Gas in a sealed switch case must reach a bursting disc at the rear, past the bearing that carries the switch's rotor, and one ring in the case's wall has to hold both. Measured forward from the rear face of the case's Ø85 cast epoxy boss, which is 31 mm deep and opens into the gas through a Ø50 hole, the bearing's carrier is a disc threaded M50 x 1.5, 10 mm thick, with its front face at 26 mm and six Ø11 gas holes on a Ø33 circle; the disc's plug has 12 mm of the same thread, a shoulder 60 mm across flats that seats at the rear face, and a 50 x 2 mm O-ring. The gas is SF6 at 0.4 bar gauge, the disc bursts at 2.5 bar, and 1,800 rings a year are wanted.

One M50 x 1.5 thread can serve both neighbours, so the ring is a plain turned part. I use free-cutting brass, from hollow bar because most of the middle is open, and cast it into the boss.

It is Ø65 and 28 mm long. At the front a 2 mm lip stops the bearing's carrier at its place. The lip's bore is Ø46, so it leaves the gas holes, which reach out to Ø44, fully open. Behind the lip a relief of Ø50.5 x 3 mm ends the thread, so the carrier can screw home.

At the rear face a recess of Ø55.2 x 1.5 mm takes the O-ring and squeezes it by a quarter under the plug's shoulder.

A groove 4 mm wide and 1.5 mm deep round the knurled outside anchors the ring. At 2.5 bar the gas pushes with at most 0.25 x π/4 x 65² = 830 N. On the groove's 299 mm² flank that is 2.8 MPa.

CAD program (FreeCAD, mm):

```python
"""Vent ring. z = 0 is its front face and z runs to the rear; the boss's rear face is at z = 28."""

import FreeCAD as App
import Part
from FreeCAD import Vector

KEY_W, KEY_DEEP = 4, 1.5  # grooves in what is cast in: the resin keys into them, and shrinks gas-tight on their flanks
VENT_RING_KEYS = (8,)
VENT_RING_Y = (757, 785)
VENT_RING_D = 65
VENT_THREAD = 50
VENT_RELIEF = (50.5, 3)
VENT_RECESS = (55.2, 1.5)
SPIDER_SEAT = 2


def cylinder(d, z):
    return Part.makeCylinder(d / 2, z[1] - z[0], Vector(0, 0, z[0]))


def keyed(d, z, keys):
    """The outside of a round piece that is cast in; it is knurled between its grooves."""
    piece = cylinder(d, z)
    for key in keys:
        groove = (key, key + KEY_W)
        piece = piece.cut(cylinder(d + 2, groove).cut(cylinder(d - 2 * KEY_DEEP, groove)))
    return piece


def vent_ring_body():
    return keyed(VENT_RING_D, (0, VENT_RING_Y[1] - VENT_RING_Y[0]), VENT_RING_KEYS)


long = VENT_RING_Y[1] - VENT_RING_Y[0]
ring = vent_ring_body()
ring = ring.cut(cylinder(VENT_THREAD - 2 * SPIDER_SEAT, (0, long)))
ring = ring.cut(cylinder(VENT_THREAD, (SPIDER_SEAT, long)))
ring = ring.cut(cylinder(VENT_RELIEF[0], (SPIDER_SEAT, SPIDER_SEAT + VENT_RELIEF[1])))
ring = ring.cut(cylinder(VENT_RECESS[0], (long - VENT_RECESS[1], long)))

result = ring.removeSplitter()
Part.show(result)
```
